We need an intermediate gear for the wheel drive of a robot vacuum cleaner, on a fixed 2 mm hardened pin. All teeth are module 0.6, 20°. It sits between two thrust faces 7.5 mm apart; heights count from the lower one. A 12-tooth motor pinion, shifted by +0.3, drives it from 16.2 mm away, at 3.95 to 7.55 mm. It drives a 42-tooth wheel, shifted by -0.3, on a parallel axis 16.2 mm to the other side, at 0.75 to 3.75 mm. It turns at up to 1,500 rpm, and the driven wheel's teeth push back with 16 N at most, when the motor stalls. The case is closed and gets no oil after assembly. Each robot has two such drives, so that makes 200,000 a year.

Both centre distances are 16.2 mm, which at module 0.6 means 54 teeth a pair. The gear therefore needs 42 teeth toward the motor and 12 toward the next wheel, a reduction of 3.5. The profile shifts mirror those of the mates, so the centres stay standard and the small pinion gets a thicker root.

Acetal runs dry on steel and is strong enough: 16 N on 3 mm of tooth gives 16 / (3 x 0.6 x 0.3) = 30 MPa at stall, under half of its yield stress of about 65 MPa. Wheel and pinion are one moulding, so no joint has to carry the torque. The pinion is 4.2 mm wide and the wheel 3 mm, 7.2 in all, which leaves 0.3 mm of end play between the thrust faces. The bore is 2.12 mm, for free running on the 2 mm pin. A pin gate on the wheel's face keeps the gate mark off the teeth.

The part in build123d (millimetres):

```python
"""First gear."""

import math
from build123d import *

MODULE, BACKLASH, SHIFT = 0.6, 0.06, 0.3  # backlash of each gear
PINION_TEETH = 12
STEP_TEETH = 42
STEP_PINION = 4.2
STEP_WHEEL = 3
STEP_BORE = 2.12


def tan(degrees):
    return math.tan(math.radians(degrees))


def polar(radius, degrees, about=(0, 0)):
    return about[0] + radius * math.cos(math.radians(degrees)), about[1] + radius * math.sin(math.radians(degrees))


def gear(teeth, shift, z0, z1, turn=0):
    """Involute teeth of 20 degrees; one stands at the bearing turn, counted in pitches."""
    base, tip, root = MODULE * teeth / 2 * math.cos(math.radians(20)), MODULE * (teeth / 2 + 0.95 + shift), MODULE * (teeth / 2 - 1.25 + shift)
    involute = lambda angle: math.tan(angle) - angle
    half = lambda r: math.degrees((math.pi / 2 + 2 * shift * tan(20) - BACKLASH / MODULE) / teeth + involute(math.radians(20)) - involute(math.acos(min(base / r, 1))))
    foot, edges = max(base, root), []
    for k in range(teeth):
        at = lambda r, side, step=0: (*polar(r, (k + step + turn) * 360 / teeth + side * half(r)), z0)
        edges += [Edge.make_three_point_arc(*[at(r, side) for r in (foot, (foot + tip) / 2, tip)]) for side in (-1, 1)]
        edges += [Edge.make_line(at(root, side), at(foot, side)) for side in (-1, 1) if foot > root]
        edges += [Edge.make_line(at(tip, -1), at(tip, 1)), Edge.make_line(at(root, 1), at(root, -1, 1))]
    return Solid.extrude(Face(Wire(edges)), (0, 0, z1 - z0))


with BuildPart() as part:
    add([gear(PINION_TEETH, SHIFT, 0, STEP_PINION), gear(STEP_TEETH, -SHIFT, STEP_PINION, STEP_PINION + STEP_WHEEL, 0.5)])
    Hole(STEP_BORE / 2)

result = part.part
```
